Please design the bottom half of the trainer's housing. It closes the drive from below and stands the machine on the table. Datum: the swing axis at table height, x toward the hand.

The lid's screw bosses meet it 25 mm up; the lid's edge stops 0.8 higher, which leaves a shadow line. Its outline there runs from x = -122 to 38 and 48 to each side, with corner radii of 38 in front and 26 behind, and it has a recess that starts 1.1 inside the outline and reaches 2.1 above the seam. The lid's M3 inserts open downward at (24, ±27) and (-108.5, ±34.5). The steel frame has M4 threads facing down at (6, ±26), 15 up, and (-109, ±17), 16 up; nothing else of the drive hangs lower than 4.8. A cord with an 8 mm wide grommet leaves the rear wall at y = 0, 13 up, and must come out with its plugs on.

Up to 100 N passes down to bought feet, 10 across and 1.5 thick. The grip travels 85 mm out in front and to both sides, so tipping matters. It gets wiped with disinfectant. 600 a year; the mould may have no slides.

The frame carries the machine, so this shell only has to pass 100 N to the feet and keep liquid out. I mould it in PC-ABS with 2.5 mm walls and 1.5 degrees of draft.

Four hollow bosses rise to the frame at 15 and 16 mm. The M4 heads sit deep inside them, under a 2.5 mm web, so the load goes straight down to the sole. Four slimmer bosses, tied to the wall by ribs, take the lid's M3 screws from below.

A lip 2 mm high and 1.3 thick enters the lid's recess with 0.1 mm of play and laps the seam. The cord's notch is open at the top and flares by 3 degrees a side. Core and cavity can shut off against each other there, so no slide is needed, and the grommet slides in from above.

Nine shallow sockets place the feet 10 mm in from the edge, three of them round each front corner, where the grip's weight passes over.

The part in CadQuery (millimetres):

```python
"""Lower shell. z = 0 lies at the seam, 25 above the table."""

import math
import cadquery as cq

CLEAR = {3: 3.4, 4: 4.5}
WALL, DRAFT, BOSS_DRAFT, RIB, ROOT_R = 2.5, 1.5, 0.5, 1.4, 0.8
LIP_H = 2
LIP_INSET = 1.2
FOOT_D, FOOT_H, FOOT_SINK = 10, 1.5, 0.5
BASE_Z = FOOT_H - FOOT_SINK
HOUSE_R = 38
HOUSE_REAR = -122
HOUSE_CORNER = 26
SOLE_EDGE = 4
HOUSE_HALF = 48  # wide enough to carry the hand's weight with the grip 85 out to the side
SEAM_Z = 25
SHELL_SCREWS = [(x, s * y) for x, y in ((24, 27), (-108.5, 34.5)) for s in (1, -1)]
SHELL_BOSS_D = 7
SHELL_HEAD_D = 6.2
SHELL_HEAD_DEPTH = 3.6
FRONT_WELLS, REAR_WELLS = [(6, s * 26) for s in (1, -1)], [(-109, s * 17) for s in (1, -1)]
WELL_D, WELL_BOSS_D = 8.2, 11.4
FOOT_INSET, FRONT_FOOT_ANGLES = 10, (15, 56, 90)  # the feet stand at the sole's edge, three round each front corner, over which the grip travels
CORD_Z = 13
NOTCH_W = 8
NOTCH_DRAFT = 3
CARRIER_Z = 15
CARRIER_T = 8
PILLAR_L = 18
DECK_Z = CARRIER_Z + CARRIER_T
CHASSIS_Z = DECK_Z + PILLAR_L
REAR_PILLAR_L = 25


def sin(angle):
    return math.sin(math.radians(angle))


def cos(angle):
    return math.cos(math.radians(angle))


def tan(angle):
    return math.tan(math.radians(angle))


FRONT_FEET = [((HOUSE_R - FOOT_INSET) * cos(angle), HOUSE_HALF - HOUSE_R + (HOUSE_R - FOOT_INSET) * sin(angle)) for angle in FRONT_FOOT_ANGLES]
HOUSE_FEET = [(HOUSE_REAR + FOOT_INSET, 0), *((x, s * y) for x, y in [*FRONT_FEET, (HOUSE_REAR + HOUSE_CORNER, HOUSE_HALF - FOOT_INSET)] for s in (1, -1))]


def turned(*points):
    """A turned piece, from the (radius, height) corners of its section."""
    return cq.Workplane("XZ").polyline(points).close().revolve(360, (0, 0), (0, 1))


def taper(d, height):
    """A drafted boss or core pin, d across at its tip on z = 0; its root lies height above or below."""
    root = d / 2 + abs(height) * tan(BOSS_DRAFT)
    return turned((0, 0), (d / 2, 0), (root, height), (0, height))


def moulded_boss(d, height):
    """A drafted boss, d across at its tip on z = 0, that blends into a wall at that height above or below."""
    root, beyond = d / 2 + abs(height) * tan(BOSS_DRAFT), height + math.copysign(1, height)
    boss = turned((0, 0), (d / 2, 0), (root, height), (root + 2 * ROOT_R, height), (root + 2 * ROOT_R, beyond), (0, beyond))
    return boss.edges(cq.selectors.RadiusNthSelector(1)).fillet(ROOT_R)


def rib(length, height):
    """A drafted rib along +x, with its crest on z = 0."""
    root = RIB / 2 + abs(height) * tan(BOSS_DRAFT)
    return (
        cq.Workplane("YZ")
        .polyline([(-RIB / 2, 0), (RIB / 2, 0), (root, height), (-root, height)])
        .close()
        .extrude(length)
    )


def house_plan(inset):
    return (
        cq.Sketch()
        .push([((HOUSE_REAR + HOUSE_R) / 2, 0)])
        .rect(HOUSE_R - HOUSE_REAR - 2 * inset, 2 * (HOUSE_HALF - inset))
        .reset()
        .vertices(">X")
        .fillet(HOUSE_R - inset)
        .reset()
        .vertices("<X")
        .fillet(HOUSE_CORNER - inset)
        .reset()
    )


def tub(inset, depth, edge):
    """A drafted, round-edged block from the seam on z = 0 down to depth, less a wall of inset."""
    return (
        cq.Workplane("XY")
        .placeSketch(house_plan(inset))
        .extrude(depth + inset, taper=DRAFT)
        .faces("<Z")
        .edges()
        .fillet(edge - inset)
    )


def lip():
    rim = cq.Workplane("XY").placeSketch(house_plan(LIP_INSET)).extrude(LIP_H)
    return rim.cut(cq.Workplane("XY").placeSketch(house_plan(WALL)).extrude(LIP_H))


def to_wall(x, y):
    """The way from a boss to the housing's nearest wall."""
    middle, radius = (0, HOUSE_R) if x > 0 else (HOUSE_REAR + HOUSE_CORNER, HOUSE_CORNER)
    return math.degrees(math.atan2(y - math.copysign(HOUSE_HALF - radius, y), x - middle))


HOUSE_FLOOR = BASE_Z - SEAM_Z
WELLS = [(x, y, CARRIER_Z - SEAM_Z) for x, y in FRONT_WELLS] + [(x, y, CHASSIS_Z - REAR_PILLAR_L - SEAM_Z) for x, y in REAR_WELLS]
CORD_ENTRY = cq.Plane(
    origin=(HOUSE_REAR + (SEAM_Z - CORD_Z) * tan(DRAFT), 0, CORD_Z - SEAM_Z),
    xDir=(-sin(DRAFT), 0, cos(DRAFT)),
    normal=(-cos(DRAFT), 0, -sin(DRAFT)),
)  # z points out of the wall, x up along it


def cord_notch():
    r = NOTCH_W / 2
    height = SEAM_Z - CORD_Z + 2 * LIP_H
    x, y = -r * sin(NOTCH_DRAFT), r * cos(NOTCH_DRAFT)
    mouth = y + (height - x) * tan(NOTCH_DRAFT)
    return (
        cq.Workplane(CORD_ENTRY)
        .moveTo(x, y)
        .lineTo(height, mouth)
        .lineTo(height, -mouth)
        .lineTo(x, -y)
        .threePointArc((-r, 0), (x, y))
        .close()
        .extrude(-WALL - 1)
    )


def lower_shell_room():
    room = tub(WALL, HOUSE_FLOOR, SOLE_EDGE)
    for x, y in SHELL_SCREWS:
        room = room.cut(taper(SHELL_BOSS_D - 0.4, HOUSE_FLOOR).translate((x, y, 0)))
        room = room.cut(rib(12, HOUSE_FLOOR + 3).rotate((0, 0, 0), (0, 0, 1), to_wall(x, y)).translate((x, y, -3)))
        room = room.cut(taper(SHELL_HEAD_D + 3, -4).translate((x, y, HOUSE_FLOOR + SHELL_HEAD_DEPTH + 2)))
    for x, y, z in WELLS:
        room = room.cut(moulded_boss(WELL_BOSS_D, HOUSE_FLOOR + WALL - z).translate((x, y, z)))
    return room.union(cord_notch())


def make_lower_shell():
    shell = tub(0, HOUSE_FLOOR, SOLE_EDGE).union(lip()).cut(lower_shell_room())
    for x, y in SHELL_SCREWS:
        shell = shell.cut(taper(SHELL_HEAD_D, -SHELL_HEAD_DEPTH).translate((x, y, HOUSE_FLOOR + SHELL_HEAD_DEPTH)))
        shell = shell.cut(taper(CLEAR[3], HOUSE_FLOOR).translate((x, y, 0)))
    for x, y, z in WELLS:
        shell = shell.cut(taper(WELL_D, HOUSE_FLOOR - z + WALL).translate((x, y, z - WALL)))
        shell = shell.cut(cq.Workplane("XY", origin=(x, y, z - WALL)).circle(CLEAR[4] / 2).extrude(WALL))
    feet = cq.Workplane("XY", origin=(0, 0, HOUSE_FLOOR)).pushPoints(HOUSE_FEET).circle(FOOT_D / 2 + 0.25).extrude(FOOT_SINK)
    return shell.cut(feet)


result = make_lower_shell()
```
